This is the lid of a 3 L glass culture vessel; we need 300 a year. Places are radius/angle about the vessel's axis, in mm and degrees.

The glass has a 130 bore and a 154 flange. A cushion's lip, 149 inside, stands 1 above the flange and carries the lid; a 135 x 4 O-ring seals inside it. Six M6 studs with 14 mm round nuts stand at 85/5 and every 60 degrees.

Fittings screwed in from above: M30 x 1 central; M18 x 1.5 at 53/9, 69, 189, 249, 309; G3/4 at 48/126; M10 x 1 at 32/196. Stems from below: 10 mm at 29/154, 30/92, 54/39, 54/155, 51/276, 30/268, 30/347; 6 mm at 48/339, 48/99, 48/219, 36/52. Each has a 1.5 O-ring. Contact plugs, 2 mm: 80/140, 80/150.

Pressure reaches 0.6 bar. Culture, washing and 121 °C steam touch it.

Nineteen ports and a seal against glass have to share one plate. It is turned from a 316L disc, which stands culture and steam; the outer ports and the seal groove are then milled.

The middle is 10 mm thick, so each threaded port keeps 8.8 mm under its O-ring recess. Strength asks for less: a plain 6 mm plate held at the studs would see about 1.24 x 0.06 x 85² / 6² = 15 MPa. The rim is therefore 6 mm, which saves 14,300 mm² x 4 mm, or 0.46 kg. The thick part, 128 mm across, drops into the glass with 1 mm to spare all round.

The groove is 2.2 mm deep. With the 1 mm lip that leaves 3.2 mm for a 4 mm cord, a 20% squeeze. Its inner wall of 137 mm stretches the ring, which then stays on the lifted lid.

Port recesses are 1.2 mm deep, also for 20%, and lie on the side from which each fitting comes.

The part in CadQuery (millimetres):

```python
"""Headplate."""

from math import cos, radians, sin
import cadquery as cq

PLATE_D = 186
PLATE_RIM = 6
PLATE_T = 10
BORE = 130
SEAL_BORE = 135
SEAL_GROOVE = (5.6, 2.2)
SEAL_R = (SEAL_BORE + 2 + SEAL_GROOVE[0]) / 2  # the ring is stretched onto the groove's inner wall
PORT_RECESS = 1.2
STUD_R, STUD_ANGLES = 85, range(5, 360, 60)
LARGE_PORTS = [(53, a) for a in (9, 69, 189, 249, 309)]  # M18 x 1.5
OXYGEN_PORT = (48, 126)
G34 = (26.44, 1.814)
M30, M10 = (30, 1), (10, 1)                 # the stirrer's port and the level probe's
SPARGER, WELL = (29, 154), (30, 92)         # behind the stirrer
LOOP_R = 54
LOOP_ANGLES = (39, 155)
PIPE_PORTS = [SPARGER, WELL] + [(LOOP_R, a) for a in LOOP_ANGLES]
LEVEL_PORT = (32, 196)
BLIND_PORTS = [(51, 276), (30, 268), (30, 347)]
SMALL_PORTS = [(48, 339), (48, 99), (48, 219), (36, 52)]  # three baffles and a blind one


def polar(r, angle):
    return r * cos(radians(angle)), r * sin(radians(angle))


STUDS = [polar(STUD_R, a) for a in STUD_ANGLES]
THREADED_PORTS = [(*G34, [polar(*OXYGEN_PORT)]), (18, 1.5, [polar(*p) for p in LARGE_PORTS]), (*M10, [polar(*LEVEL_PORT)])]
PLAIN_PORTS = [(10, [polar(*p) for p in PIPE_PORTS + BLIND_PORTS]), (6, [polar(*p) for p in SMALL_PORTS])]
CONTACT_HOLES, CONTACT_DEPTH = [polar(80, a) for a in (140, 150)], 4  # for the level probe's 2 mm return plug
RECESS_OVER, STEM_PLAY, STUD_HOLE = 4, 0.2, 6.6

TOP = cq.Workplane("XY")
RIM_UNDERSIDE = cq.Workplane("XY", origin=(0, 0, -PLATE_RIM))
UNDERSIDE = cq.Workplane("XY", origin=(0, 0, -PLATE_T))


def headplate_blank():
    return (
        cq.Workplane("XZ")
        .polyline([
            (0, -PLATE_T),
            ((BORE - 3) / 2, -PLATE_T),
            ((BORE - 2) / 2, 0.5 - PLATE_T),
            ((BORE - 2) / 2, -PLATE_RIM),
            ((PLATE_D - 1) / 2, -PLATE_RIM),
            (PLATE_D / 2, 0.5 - PLATE_RIM),
            (PLATE_D / 2, -0.5),
            ((PLATE_D - 1) / 2, 0),
            (0, 0),
        ])
        .close()
        .revolve(360, (0, 0, 0), (0, 1, 0))
        .copyWorkplane(TOP)
        .pushPoints([(0, 0)])
        .cboreHole(M30[0], M30[0] + RECESS_OVER, PORT_RECESS)
    )


plate = (
    headplate_blank()
    .copyWorkplane(RIM_UNDERSIDE)
    .circle(SEAL_R + SEAL_GROOVE[0] / 2)
    .circle(SEAL_R - SEAL_GROOVE[0] / 2)
    .cutBlind(SEAL_GROOVE[1])
    .copyWorkplane(TOP)
    .pushPoints(STUDS)
    .hole(STUD_HOLE)
    .pushPoints(CONTACT_HOLES)
    .hole(2, CONTACT_DEPTH)
)
for d, _, places in THREADED_PORTS:
    plate = plate.pushPoints(places).cboreHole(d, d + RECESS_OVER, PORT_RECESS)
for d, places in PLAIN_PORTS:
    plate = (
        plate.copyWorkplane(TOP)
        .pushPoints(places)
        .hole(d + STEM_PLAY)
        .copyWorkplane(UNDERSIDE)
        .pushPoints(places)
        .circle((d + RECESS_OVER) / 2)
        .cutBlind(PORT_RECESS)
    )

result = plate
```
